A sliding steel plate, 4 mm thick, locks a cabinet door. Your part is the tongue on its front face that enters the door's edge.

Datum is the plate's end edge in its middle position; it slides 17 mm each way. The door's edge is 2 mm sheet, with its outer face at 26 mm. It has an upright slot 34 mm high over its round ends and 9 mm wide. The slot reaches from 2.1 mm behind the plate's front face to 6.9 mm in front of it.

In the middle and forward positions the door must be locked; drawn back, it must be free. With the door open, a catch 10 mm wide then springs out between 21 and 31 mm, and must find room in front of the tongue. Somebody may pull the locked door with 250 N. Indoors, 400 a year.

Three positions decide where the tip lies. To lock in the middle it must pass the sheet's inner face at 28 mm. To leave the catch free when drawn back, it must end before 21 + 17 = 38 mm. I put it at 36 mm: 8 mm inside the door when locked, and 2 mm short of the catch when drawn back.

The slot's ends are round with 4.5 mm radius, so its straight part is 25 mm high. The tongue is 24 mm high and 4 mm thick, with about 2 mm free behind it and 3 mm in front.

A pull of 250 N bends it 28 mm from the plate's edge: 7,000 N mm over 24 x 4²/6 = 64 mm³ is 109 MPa, less than half the yield of S235.

It is a flat laser-cut piece, 48 mm long with 3 mm corners. The last 12 mm lap on the plate and are welded; both are then zinc plated together.

CAD program (build123d, mm):

```python
"""Bolt tongue. x runs toward the door, with the plate's end edge at x = 116; the plate's front face is z = 0."""

from build123d import *

PLATE_T = 4
BOLT_ROOT = 104
BOLT_TIP = 152
ADD = Mode.ADD
SKETCH_PLANES = {"x": (Plane.YZ, Vector(1, 0, 0)), "y": (Plane.XZ, Vector(0, 1, 0)), "z": (Plane.XY, Vector(0, 0, 1))}


def both(size):
    return (-size / 2, size / 2)


def extent(span):
    return span[1] - span[0]


def outline(*corners):
    """A sketch through (u, v) corners; a third number rounds that corner."""
    with BuildSketch() as sketch:
        Polygon(*[corner[:2] for corner in corners], align=None)
        for radius in sorted({corner[2] for corner in corners if corner[2:] and corner[2]}):
            spots = [Vector(corner[:2]) for corner in corners if corner[2:] == (radius,)]
            fillet([v for v in sketch.vertices() if any((Vector(v) - spot).length < 1e-4 for spot in spots)], radius)
    return sketch.sketch


def oblong(us, vs, radius=0):
    return outline((us[0], vs[0], radius), (us[1], vs[0], radius), (us[1], vs[1], radius), (us[0], vs[1], radius))


def prism(sketch, axis, span, mode=ADD):
    """Extrudes a sketch along an axis; its (u, v) are (y, z), (x, z) or (x, y)."""
    plane, way = SKETCH_PLANES[axis]
    extrude((Pos(way * min(span)) * plane.location * sketch).faces(), abs(extent(span)), dir=way, mode=mode)


with BuildPart() as part:
    prism(oblong((BOLT_ROOT, BOLT_TIP), both(24), 3), "z", (0, PLATE_T))

result = part.part
```
